Along the front of a gantry beam runs a gap, through which a moving arm reaches a toothed belt. The gap as it stands would let a finger in. This part narrows it.

Datum: the flat underside of the sheet hood above the beam, and the beam's front face.

- Hood: 771 mm long, between two uprights 772 mm apart.
- Beam's top edge: 18.76 mm below the hood's underside.
- Arm: 8 mm thick, its top 9.26 mm below the hood. It slides over 600 mm at 500 mm/s and must never touch.
- The opening left must be under 11 mm high.
- Room in depth: from the beam's front face to 23 mm behind it, where the belt's pulleys turn.
- No screw heads may show on the hood or stand in the arm's way.
- Load: a finger's push.
- Resin splashes; 120 a year.

Two heights leave almost no choice. To bring an 18.76 mm gap under 11 mm, the guard must be at least 7.8 mm tall, and to clear the arm it must stay under 9.26. At 8 mm it leaves an opening of 10.76 mm and passes 1.26 mm above the arm.

That meets the figure, but does not keep a slim finger from the belt. ISO 13857 asks for 100 mm between a slot of 10 to 12 mm and the danger behind it, and here the pulleys turn 23 mm behind. At that distance a slot may be 8 mm high at most, so the guard as drawn misses by 2.76 mm. No taller strip cures this while the arm stays as it is: at under 9.26 mm, it still leaves more than 9.5 mm open.

The cure takes a change to both parts, and is put to the lead engineer. Before the guard is made, the arm's top must be milled down by 4 mm where it passes, from 3 mm before the guard to 3 mm behind it, and the guard must be cut from 12 mm sheet that measures 11 to 12.8 mm. At 12 mm the opening is 6.76 mm, and the guard still passes 1.26 mm above the arm. The two changes must come together, as a 12 mm guard would reach 2.74 mm below the top of an uncut arm and strike it. The model has neither change yet: its guard is still 8 mm thick, and it leaves out the arm.

As drawn, it is a plain strip of 8 mm black acrylic, laser cut to 771 x 12 mm. The sheet's own thickness sets the critical height, so nothing on the guard has to be machined, but sheet that measures under 7.8 mm or over 8.8 mm must be sorted out.

The 12 mm width gives a broad face to glue to the hood's underside, which avoids screws, and ends 11 mm short of the pulleys. Its front is flush with the beam's.

The length matches the hood, 1 mm less than the space between the uprights. Acrylic wipes clean of wet resin, but strong solvent attacks it, so it should be cleaned with a mild one.

The model, in build123d:

```python
"""Belt guard. The black band under the hood: it leaves the belt arm a slot of under 11 mm, which a slim finger can still enter."""

from build123d import *

BEAM_L = 772
BEAM_FACE = -15
GUARD_T = 8  # must stay under 9.26 until the belt arm's top is cut down


def span(size, centre=0):
    return (centre - size / 2, centre + size / 2)


def block(x, y, z, mode=Mode.ADD):
    """A box between the limits given for each axis."""
    with Locations((sum(x) / 2, sum(y) / 2, sum(z) / 2)):
        Box(*(abs(b - a) for a, b in (x, y, z)), mode=mode)


with BuildPart() as guard:
    block(span(BEAM_L - 1), (BEAM_FACE, BEAM_FACE + 12), (-GUARD_T, 0))

result = guard.part
```
